- Houses the plug connection and earth of a motor; 1,500 a year.
- Datum: motor axis z = 0, z toward the lid; x along the motor, from the box's middle.
- Motor body: radius 42.5, with a foam gasket squeezed to 1.35. Room along it: x = -35 to 32.
- Fixing: M3 threads in the body at x = -4 and 21.5, y = 0. Leads: 14 mm hole at x = 7.5.
- Earth screw square to the body's surface at x = 11, y = -14.4, so it leans 20° from z; a screwdriver must reach it. Its cable lug reaches to x = 0.5.
- Connector 10 wide and 7.5 high, middle at x = -16, its clip held by an M3 at (-6.9, 8).
- Lid: underside at z = 58.7 on feet 1 mm high; M3 screws at (±22, -22) and (±20, 22).
- IP54. Box, body and lid must conduct to each other.

The box needs a curved underside, pads, screw bosses and thin walls, and it must conduct. Pressure die casting in A380 gives all of that in one piece, with 2.2 mm walls at the rim. The tool is dear for 1,500 a year, but little machining is left.

The outside is 56 mm square with 1° of draft; the inside has 2.5°, as the metal shrinks onto the core. The rim ends at z = 57.7, where the lid's feet land.

Two cast feet, 6.5 mm across, pass through the foam to the motor's body. They set the 1.35 mm gap. The screws' bare spot faces, 7 mm across, make the earth contact through the paint.

Pads at z = 47.3 give connector and screws a flat seat. A 24 x 11 mm window in the floor opens the way to the earth screw. The lid's bosses are cored from below, which keeps thick metal out of the corners, and have 6 mm of M3 thread.

The part in FreeCAD (millimetres):

```python
"""Terminal box."""

import FreeCAD as App
import Part
from FreeCAD import Vector
from math import radians, sqrt, tan

MOTOR_D = 85
CLEAR = {3: 3.4, 4: 4.5, 5: 5.5}
SPOT_D = 7
SPOT_DEPTH = 0.3
BOX_W = 56
BOX_TOP = 57.7
BOX_CORNER = 3
BOX_DRAFT = 1
BOX_CORE_DRAFT = 2.5
BOX_WALL, BOX_PAD, BOX_BOSS = 2.2, 47.3, 3
SADDLE_GAP = 1.35
SADDLE_FOOT = 6.5
BOX_FILLET = 1.5
LID_THREAD = 6
BOSS_CORE = 3.8
SADDLE_R = MOTOR_D / 2 + SADDLE_GAP
BOX_SCREWS, WAY_X, WAY_D = [(-4, 0), (21.5, 0)], 7.5, 14  # the winding's socket passes the way before its slit grommet goes in
WINDOW_AT = (5, -15.5)
WINDOW_L = 24
WINDOW_W = 11
SOCKET_AT = (-16, -4)
CLIP_SCREW = (-6.9, 8)
CLIP_PAD = (26, 24)
LID_PITCH, LID_KEY = 44, 2  # the two screws at y = 22 stand closer together, so that the lid goes on one way only
LID_SCREWS = [(i * (LID_PITCH / 2 - LID_KEY * (j > 0)), j * LID_PITCH / 2) for i in (-1, 1) for j in (-1, 1)]


def rounded_wire(corners, z):
    """A closed wire around right-angled corners, each given as (x, y, radius)."""
    points = [Vector(x, y, z) for x, y, _ in corners]
    count = len(points)
    bends = []
    for i, p in enumerate(points):
        radius = corners[i][2]
        u = (points[i - 1] - p).normalize()
        v = (points[(i + 1) % count] - p).normalize()
        bends.append((p + u * radius, p + (u + v) * (radius * (1 - sqrt(0.5))), p + v * radius))
    edges = []
    for i, (start, middle, end) in enumerate(bends):
        if corners[i][2] > 0:
            edges.append(Part.Arc(start, middle, end).toShape())
        edges.append(Part.LineSegment(end, bends[(i + 1) % count][0]).toShape())
    return Part.Wire(edges)


def motor_cylinder(radius):
    """A cylinder along the motor's axis, which is X."""
    cylinder = Part.makeCylinder(radius, 2 * BOX_W, Vector(0, 0, -BOX_W))
    return cylinder.rotated(Vector(0, 0, 0), Vector(0, 1, 0), 90)


def box_opening(z, inset=0, radius=BOX_FILLET):
    """The box's mouth, between its four screw bosses."""
    wall = BOX_W / 2 - BOX_WALL - inset
    boss = BOX_BOSS + inset
    corners = []
    for i in (0, 2, 3, 1):  # counter-clockwise
        x, y = LID_SCREWS[i]
        sx, sy = x / abs(x), y / abs(y)
        bx, by = x - sx * boss, y - sy * boss
        corner = [(sx * wall, by, radius), (bx, by, boss), (bx, sy * wall, radius)]
        corners += corner if x * y > 0 else corner[::-1]
    return rounded_wire(corners, z)


def box_outline(z, inset=0):
    half = BOX_W / 2 - inset
    radius = BOX_CORNER - inset
    return rounded_wire([(x * half, y * half, radius) for x, y in ((-1, -1), (1, -1), (1, 1), (-1, 1))], z)


def pad_outline(z, grow=0):
    left = SOCKET_AT[0] - CLIP_PAD[0] / 2 - grow
    right = SOCKET_AT[0] + CLIP_PAD[0] / 2 + grow
    clip = CLIP_PAD[1] / 2 + grow
    end = BOX_W / 2 + grow
    way = (WAY_D + 3) / 2 + grow
    radius = 2 + grow
    return rounded_wire([
        (left, -clip, radius), (right, -clip, radius), (right, -way, 0), (end, -way, 0),
        (end, way, 0), (right, way, 0), (right, clip, radius), (left, clip, radius),
    ], z)


def box_room():
    depth = 22
    room = Part.makeLoft([box_opening(BOX_TOP - depth, depth * tan(radians(BOX_CORE_DRAFT))), box_opening(BOX_TOP)], True, True)
    room = room.cut(motor_cylinder(SADDLE_R + BOX_WALL + 0.3))
    # Pads for the socket, the fixing screws and the grommet
    pads = Part.makeLoft([pad_outline(BOX_PAD - 10, 10 * tan(radians(2 * BOX_CORE_DRAFT))), pad_outline(BOX_PAD)], True, True)
    return room.cut(pads)


def box_skin():
    depth = 26
    skin = Part.makeLoft([box_outline(BOX_TOP - depth, depth * tan(radians(BOX_DRAFT))), box_outline(BOX_TOP)], True, True)
    skin = skin.cut(motor_cylinder(SADDLE_R))
    # The saddle's feet are rooted 1 mm deep in the floor
    root, drop = 1, 2 * SADDLE_GAP
    slope = tan(radians(BOX_CORE_DRAFT))
    for x, y in BOX_SCREWS:
        foot = Part.makeCone(SADDLE_FOOT / 2 - drop * slope, SADDLE_FOOT / 2 + root * slope, drop + root, Vector(x, y, SADDLE_R - drop))
        skin = skin.fuse(foot)
    skin = skin.cut(motor_cylinder(MOTOR_D / 2))
    # The screw bosses are cored from below
    for x, y in LID_SCREWS:
        skin = skin.cut(Part.makeCone(BOSS_CORE / 2 + 20 * tan(radians(2)), BOSS_CORE / 2, 20, Vector(x, y, BOX_TOP - LID_THREAD - 20)))
    return skin


box = box_skin().cut(box_room())
for x, y in LID_SCREWS:
    box = box.cut(Part.makeCylinder(3 / 2, LID_THREAD, Vector(x, y, BOX_TOP - LID_THREAD)))
for x, y in BOX_SCREWS:
    box = box.cut(Part.makeCylinder(SPOT_D / 2, SPOT_DEPTH, Vector(x, y, BOX_PAD - SPOT_DEPTH)))
    box = box.cut(Part.makeCylinder(CLEAR[3] / 2, 9, Vector(x, y, BOX_PAD - 9)))
for (x, y), diameter in (((WAY_X, 0), WAY_D), (CLIP_SCREW, 3)):
    box = box.cut(Part.makeCylinder(diameter / 2, 9, Vector(x, y, BOX_PAD - 9)))

# Window over the earth screw
x, y = WINDOW_AT
r = WINDOW_W / 2
h = WINDOW_L / 2 - r
window = Part.Wire([
    Part.LineSegment(Vector(x - h, y - r, 0), Vector(x + h, y - r, 0)).toShape(),
    Part.Arc(Vector(x + h, y - r, 0), Vector(x + h + r, y, 0), Vector(x + h, y + r, 0)).toShape(),
    Part.LineSegment(Vector(x + h, y + r, 0), Vector(x - h, y + r, 0)).toShape(),
    Part.Arc(Vector(x - h, y + r, 0), Vector(x - h - r, y, 0), Vector(x - h, y - r, 0)).toShape(),
])
box = box.cut(Part.Face(window).extrude(Vector(0, 0, BOX_TOP)))

result = box
Part.show(result)
```
